- Job: moves along a screw to set how far a coil spring is compressed, and must not turn with the screw.
- Datum: the screw's axis. Screw M6 x 1, left-handed, of stainless steel 303; turned clockwise from above, it sends the nut down. Its thread ends 2 mm below the upper collar, in a neck of 4.6 mm diameter.
- The nut runs in a channel 18.2 mm wide, centred on the axis. The channel's floor and the cover opposite are each 9 mm from the axis. The sides rise from the floor to 5 mm past the axis, but from 7 mm below the collar downward the front one ends 3 mm short of the axis. The channel on the wearer's right is the mirror image of the left one; nut and screw are the same in both.
- Spring below the nut: 17 mm outside, 12 mm inside, pushing with up to 262 N. It must stay centred.
- Ends of travel: a collar of 11 mm diameter above and a 9 mm washer on the screw's tip below, 16.5 mm apart. The nut needs 10 mm of travel.
- The wearer may turn the screw against either end with 2 N m.
- Greased, inside a housing that isn't sealed.
- Yearly need: 4,000.

With 16.5 mm between the ends and 10 mm of travel, the nut can be 6.5 mm high. That height gives the M6 x 1 thread six and a half turns in mid-travel, and four and a half against the collar, where the screw's thread has ended. The worst load isn't the spring's 262 N: 2 N m on a greased M6 against an end pulls with about 2 / (0.15 x 0.006) = 2,200 N. Over four and a half turns, at some 8.6 mm² of thread each, that is 57 MPa in shear, which steel bears easily.

The flange is 16 x 18 mm and 2.5 mm thick. Its 18 mm width leaves 0.2 mm in the channel, whose sides are there to keep it from turning; the 16 mm depth leaves 1 mm to floor and cover. Below it, a boss of 11.6 mm diameter enters the 12 mm spring and centres it. The boss has a 0.4 mm chamfer to lead it in, and its foot meets the washer at the end of travel.

At the washer, the channel in the brief holds the nut poorly on the wearer's left. Turned clockwise, the nut's outer half pushes forward, where the front side is cut away. Only the rear side bears, 6.5 mm from the axis: 2 N m gives 310 N there, and the screw takes as much sideways. Acting 11.25 mm below the collar, that bends the screw's neck with 3.5 N m, or 360 MPa, and annealed 303 yields at about 240. So I've asked the channel's designer to raise the front side to 5 mm past the axis, as the rear one is, down to 13 mm below the collar. The nut's flange goes no lower than 12.5 mm, so both sides then bear, 11.5 mm apart, with 175 N each, and the screw is spared. The nut keeps its shape, but relies on that higher side.

I saw it from bright flat bar of free-cutting steel. The bar brings the flange's width and depth with it, so only the boss and the rounded corners are milled, and the hole drilled and tapped left-handed. It is blackened against rust.

The model, in CadQuery:

```python
"""Preload nut."""

import cadquery as cq

LEAD_IN = 0.4
CHANNEL_W = 18.2
PLAY = 0.2
NUT_H = 6.5
NUT_FLANGE = 2.5
NUT_DEEP = 16
NUT_BOSS = 11.6
SCREW_D = 6
NUT_W, NUT_R = CHANNEL_W - PLAY, 1.5

result = (
    cq.Workplane("XY")
    .rect(NUT_DEEP, NUT_W)
    .extrude(NUT_FLANGE)
    .edges("|Z")
    .fillet(NUT_R)
    .faces("<Z")
    .workplane(origin=(0, 0, 0))
    .circle(NUT_BOSS / 2)
    .extrude(NUT_H - NUT_FLANGE)
    .faces("<Z")
    .edges()
    .chamfer(LEAD_IN)
    .faces("<Z")
    .workplane(origin=(0, 0, 0))
    .hole(SCREW_D)
)
```
